This part closes the left end of a desk lamp's aluminium housing. It is in plain view, has to go on by hand with no visible fastener, and must stay on when the lamp is handled.

Datum: the housing's end face, x into the housing, y to the rear, z up from the middle of the section.

- Housing: 27 × 18 mm with half-round sides, 1 mm skin, a web across it from z 0.5 to 1.5.
- The web has a 4 mm hole at x 12, y −1.5. The space above the web is free but for two ledges 1 mm thick, centred at y −7 and 9, which rise to z 3.
- Under the web, the grooves for the LED board reach down to z −1.9 and out to y ±9.2.
- Below z −4.9 the section is filled by the lens channel.
- The light window is 8 mm wide, centred at y −1.5, open from z −7.6 down to the underside. The lens starts at x 4.1 and may grow 0.6 mm towards the cap. The window's end must be closed.
- A foam pad 7.5 mm wide sits on the cap's inner face from z −7.6 to −1.6, centred at y −1.5.
- 60,000 a year.

With no screw allowed to show, the web's hole has to do the holding. I mould the cap in ABS, with a 1.5 mm end plate to the housing's outline and a 0.5 mm rounded edge.

A finger 4 mm wide and 1.25 mm thick runs in above the web. Its barb drops 0.6 mm into the hole. Going in, the finger lifts by that much over 10.5 mm: 1.5 × 1.25 × 0.6 / 10.5² = 1.0 % strain, which ABS takes once without harm. The barb needs a slide in the mould.

The barb has a little end play, so thin ribs 5 mm long press against the inside of the skin with 0.05 mm of interference and steady the cap. They are drafted, have a 0.3 mm lead-in, and are left out at the web and below z −4.5, where the lens channel is. A tongue 3.5 mm long and 7.6 mm wide fills the window's end and leaves the lens 0.6 mm to grow.

CAD program (CadQuery, mm):

```python
"""Left cap. Its shoulder lies at x = 0."""

import cadquery as cq

DRAFT = 1
PLAY, SLIDE = 0.2, 0.4  # between mouldings, and in the extrusion's grooves
BAR_D = 27
BAR_H = 18
WALL = 1
CAP_T, CAP_TONGUE = 1.5, 3.5
CAP_PLUG, CAP_RIB, CAP_GRIP = 5, 1.1, 0.05
CATCH_X, CATCH_D, BARB_W, BARB_H = 12, 4, 2, 0.6  # the caps' barbs, and their holes in the web
FINGER_L, FINGER_Z, FINGER_T = 13.5, 2, 1.25
WINDOW_Y, WINDOW_W = -1.5, 8
WEB_Z = 0.5  # underside of the web
LENS_Z = -7.6


def patch(u0, u1, v0, v1):
    """The closed outline of a rectangle between its four sides."""
    return [(u0, v0), (u1, v0), (u1, v1), (u0, v1), (u0, v0)]


cap = (
    cq.Workplane("YZ")
    .slot2D(BAR_D, BAR_H)
    .extrude(-CAP_T)
    .faces("<X")
    .edges()
    .fillet(0.5)
)

# Ribs that press into the housing above and below its web
ribs = (
    cq.Sketch()
    .slot(BAR_D - BAR_H, BAR_H + 2 * (CAP_GRIP - WALL))
    .slot(BAR_D - BAR_H, BAR_H - 2 * (WALL + CAP_RIB), mode="s")
    .polygon(patch(-BAR_D, BAR_D, WEB_Z - SLIDE, FINGER_Z + SLIDE), mode="s")
    .polygon(patch(-BAR_D, BAR_D, -BAR_H, -BAR_H / 4), mode="s")
)
cap = cap.union(cq.Workplane("YZ").placeSketch(ribs).extrude(CAP_PLUG, taper=DRAFT / 2))
cap = cap.faces(">X").edges().chamfer(0.3)

# Tongue that closes the end of the window
tongue = (
    cq.Sketch()
    .polygon(
        patch(
            WINDOW_Y + PLAY - WINDOW_W / 2,
            WINDOW_Y + WINDOW_W / 2 - PLAY,
            -BAR_H / 2,
            LENS_Z,
        )
    )
    .slot(BAR_D - BAR_H, BAR_H, mode="i")
)
cap = cap.union(cq.Workplane("YZ").placeSketch(tongue).extrude(CAP_TONGUE, taper=DRAFT))

# Finger that lies over the web, and its barb
finger = (
    cq.Workplane("YZ")
    .center(WINDOW_Y, FINGER_Z + FINGER_T / 2)
    .rect(CATCH_D, FINGER_T)
    .extrude(FINGER_L, taper=DRAFT / 2)
)
catch, tip, root = CATCH_X - CATCH_D / 2 + 0.5, WEB_Z + WALL - BARB_H, FINGER_Z + PLAY
barb = (
    cq.Workplane("XZ", origin=(0, WINDOW_Y, 0))
    .polyline([(catch, root), (catch, tip), (catch + 0.5, tip), (FINGER_L, root)])
    .close()
    .extrude(BARB_W / 2, both=True)
)

result = cap.union(finger).union(barb)
```
